Design the far side beam of a welded machine bed. It carries one guide rail, along which a carriage rolls with up to 14.3 kN, on three blocks 80 mm long and 222 mm apart. The rail may not sink more than 0.05 mm between supports.

Datum: x from the bed's middle, y from its centre line, z from the floor. Feet support the beam at z = 70, at x = 0, ±700 and ±1,400. The rail's seat lies on top at z = 320, from y = 341 to 391. Five cross members, 100 wide and 150 high, stand at the feet, from z = 70 up, and butt against the inner face at y = 325. Each foot runs on under the cross member's end and is welded to it and to the beam. End closures 20 mm thick bring the bed to 3,300. Stay inside y = 435.

Four sensor brackets screw to the inner face, each with two M6 screws 36 apart at z = 263, centred at x = -1,242, -1,110, 1,030 and 1,162. Nobody can reach behind that face once the bed is welded. One per bed, 120 a year.

A rectangular hollow section, 250 x 100 x 8 mm, fills the height between feet and rail seat. It gives the cross members a face to weld to, flat from z = 86 up, and resists twisting, which an open channel would not. The cross members' lowest 16 mm stand off the rounded corner; there the foot, welded to both, joins them.

Its second moment of area is about 38 million mm⁴. Midway between feet it bends by 14,300 x 700³/(48 x 210,000 x 38 million) = 0.013 mm. So short and deep a beam also gives in shear: with 3,740 mm² in its two webs, by 14,300 x 700/(4 x 81,000 x 3,740) = 0.008 mm. That leaves 0.029 mm for the top wall's give.

The corners have a 16 mm radius, so the flat top runs from y = 341 to 409 and takes the whole rail seat. The seat then stands between the webs, not on one; the 8 mm top wall carries it across.

With the load shared evenly, each block brings 4,770 N. Rail and seat, together 50 mm high, spread it over 80 + 2 x 50 = 180 mm of wall, whose second moment of area is 180 x 8³/12 = 7,680 mm⁴. The webs' centres are 92 mm apart and the seat's edges on average 21 mm from them, so the wall gives 4,770 x 21² x (3 x 92 - 4 x 21)/(12 x 210,000 x 7,680) = 0.021 mm. The rail sinks 0.042 mm in all, within the 0.05 mm. The seat's own stiffness across the wall, left out here, is in hand.

The section is sawn to 3,260 mm, which leaves room for both end closures. Eight M6 threads are tapped straight through the inner wall. Its 8 mm is enough thread, so no nuts are needed in the closed section. Paint goes on with the finished bed.

The model, in FreeCAD:

```python
"""Far beam. The origin is the middle of the beam: y = 375 from the bed's centre line, z = 195 from the floor."""

import FreeCAD as App
import Part
from FreeCAD import Vector

FAR = Vector(0, 1, 0)
BOTH = (-1, 1)
BED_L = 3300
STROKE = 2160
STROKE_X = -40
STROKE_ENDS = {s: STROKE_X + s * STROKE / 2 for s in BOTH}
BEAM_W = 100
BEAM_H = 250
BEAM_T = 8
BEAM_R = 16
BEAM_LOW = 70
BEAM_Z = BEAM_LOW + BEAM_H / 2
CAP_T = 20
BEAM_L = BED_L - 2 * CAP_T
SLOW_TRIP, LIMIT_TRIP = -120, 12
FLAG_L = 220
SWITCH_XS = sorted(x + s * (trip + FLAG_L / 2) for s, x in STROKE_ENDS.items() for trip in (SLOW_TRIP, LIMIT_TRIP))
SWITCH_TOP = 308
ANGLE_HOLES = [(s * 18, -45) for s in BOTH]  # x from the switch's middle, z from its top
SWITCH_TAP_D = 6
SWITCH_TAPS = [Vector(middle + x, -BEAM_W / 2, SWITCH_TOP + z - BEAM_Z) for middle in SWITCH_XS for x, z in ANGLE_HOLES]


def rounded_bar(length, w, h, r):
    """A bar along x, centred on the origin, with its long edges rounded."""
    bar = Part.makeBox(length, w, h, Vector(-length / 2, -w / 2, -h / 2))
    return bar.makeFillet(r, [e for e in bar.Edges if e.BoundBox.XLength > length / 2])


def hollow_section(length, w, h, wall, r):
    outside = rounded_bar(length, w, h, r)
    inside = rounded_bar(length, w - 2 * wall, h - 2 * wall, r - wall)
    return outside.cut(inside)


def drilled(shape, points, d, depth, way):
    """Cuts a pattern of plain holes."""
    return shape.cut([Part.makeCylinder(d / 2, depth, point, way) for point in points])


beam = hollow_section(BEAM_L, BEAM_W, BEAM_H, BEAM_T, BEAM_R)
beam = drilled(beam, SWITCH_TAPS, SWITCH_TAP_D, BEAM_T, FAR)

result = beam.removeSplitter()
Part.show(result)
```
